- Closes the battery bay in the underside of a robotic mower and carries the pack.
- Datum: middle of the bay's mouth, on the housing's flat underside; z up, in mm.
- Bay: 106.4 × 30.4, corner radius 3.
- Housing: four pilot holes for 3.5 mm screws at ±30/±24.5.
- Foam gasket: 3 thick, a band 4.2 wide round the mouth; it should be squeezed to 2.
- Battery: 103 × 27, 0.35 kg, its foot at z +2. Foam above presses it down.
- Pull strap: hangs 3.4 below the pack, 14 × 22, at x −13.
- Wet grass, stones and a hose from below; opened with a screwdriver.
- 60,000 a year.

The gasket decides the shape. Four bosses, 2 mm high, stand on the plate at the screws and meet the housing, so the foam is squeezed from 3 to 2 mm however hard the screws are driven.

The plate is 122 × 60 × 3 mm, which covers the gasket and the screws outside it. A collar, 0.3 mm smaller than the bay on each side, enters the mouth and centres the hatch. The collar and three cross ribs end at the battery's foot and carry it. The ribs stand 26 mm apart, which leaves the strap a free pocket between two of them.

PP-GF30 is stiff enough to press the foam between the screws, and it doesn't swell in wet grass. The piece draws straight from a two-part mould, with its sprue on the outer face, away from the gasket.

CAD program (build123d, mm):

```python
"""Hatch, in the mower's coordinates: the datum, the middle of the bay's mouth, lies at (0, 208, 72); z is up."""

import math
from functools import cache
from build123d import *

SUB = Mode.SUBTRACT
CLEAR = 3.9
WELL = 72
BAY_Y = 208
HATCH_SCREWS = [(30, 183.5), (30, 232.5)]
BAY = (106.4, 30.4)
BATTERY_Z = 74
HATCH_Z = (67, 70)


def slope(degrees):
    return math.tan(math.radians(degrees))


def both(points):
    """Each point on the left and on the right."""
    return [(side * p[0], *p[1:]) for p in points for side in (1, -1)]


def normals(points):
    return [Vector(a[1] - b[1], b[0] - a[0]).normalized() for a, b in zip(points, points[1:])]


def shifted(points, by, closed=False):
    """A polyline moved to its left, by one distance or by one for each leg."""
    ways = normals([*points, points[0]] if closed else points)
    legs = list(zip(ways, by if isinstance(by, list) else [by] * len(ways)))
    legs = [legs[-1], *legs] if closed else [legs[0], *legs, legs[-1]]
    moves = [(m * a + n * b) / (1 + m.dot(n)) for (m, a), (n, b) in zip(legs, legs[1:])]
    return [(p[0] + v.X, p[1] + v.Y) for p, v in zip(points, moves)]


def outline(corners, z=0, inset=0):
    """A closed wire through anticlockwise corners (x, y, radius), moved inward by inset."""
    points = [Vector(x, y, z) for x, y in shifted(corners, inset, True)]
    ends = []
    for k, p in enumerate(points):
        u, v = (p - points[k - 1]).normalized(), (points[(k + 1) % len(points)] - p).normalized()
        turn = math.atan2(u.cross(v).Z, u.dot(v))
        radius = corners[k][2] if len(corners[k]) > 2 else 0
        radius = radius and max(radius - math.copysign(1, turn) * inset, 0.3)
        reach = radius * abs(math.tan(turn / 2))
        ends.append((p - u * reach, u, p + v * reach, radius))
    edges = []
    for k, (start, way, end, radius) in enumerate(ends):
        edges += [Edge.make_tangent_arc(start, way, end)] if radius else []
        edges.append(Edge.make_line(end, ends[(k + 1) % len(ends)][0]))
    return Wire(edges)


class Prism(BasePartObject):
    """An outline at z0, drawn to z1 and narrowing by the draft."""

    def __init__(self, corners, z0, z1, draft=1, inset=0, mode=Mode.ADD):
        wires = [outline(corners, z0, inset), outline(corners, z1, inset + abs(z1 - z0) * slope(draft))]
        solid = Solid.make_loft(wires, ruled=True) if draft else Solid.extrude(Face(wires[0]), (0, 0, z1 - z0))
        super().__init__(solid, mode=mode)


def rectangle(w, l, r=0, x=0, y=0):
    return [(x - w / 2, y - l / 2, r), (x + w / 2, y - l / 2, r), (x + w / 2, y + l / 2, r), (x - w / 2, y + l / 2, r)]


class Pad(Prism):
    """A block w x l with corner radius r at z0, narrowing toward z1."""

    def __init__(self, w, l, r, z0, z1, draft=1, inset=0, mode=Mode.ADD):
        super().__init__(rectangle(w, l, r), z0, z1, draft, inset, mode)


class Post(BasePartObject):
    """A round post or pin, d across at z0, narrowing toward z1."""

    def __init__(self, d, z0, z1, draft=0.5, mode=Mode.ADD):
        high, foot = abs(z1 - z0), Plane((0, 0, z0), x_dir=(1, 0, 0), z_dir=(0, 0, z1 - z0))
        super().__init__(Solid.make_cone(d / 2, d / 2 - high * slope(draft), high, foot) if draft else Solid.make_cylinder(d / 2, high, foot), mode=mode)


@cache
def make_hatch():
    with BuildPart() as hatch:
        with Locations((0, BAY_Y)):
            Pad(122, 60, 7, HATCH_Z[1], HATCH_Z[0], 3)
            Pad(*BAY, 3, HATCH_Z[1], BATTERY_Z, 2, 0.3)
            Pad(*BAY, 3, BATTERY_Z, HATCH_Z[1], 2, 2.8, mode=SUB)
            with GridLocations(26, 0, 3, 1):
                Pad(2, BAY[1] - 3, 0, HATCH_Z[1], BATTERY_Z, 1)
        with Locations(*both(HATCH_SCREWS)):
            Post(7, HATCH_Z[1], WELL, 1)
            Post(CLEAR, HATCH_Z[0], WELL, 0, mode=SUB)
    return hatch.part


result = make_hatch()
```
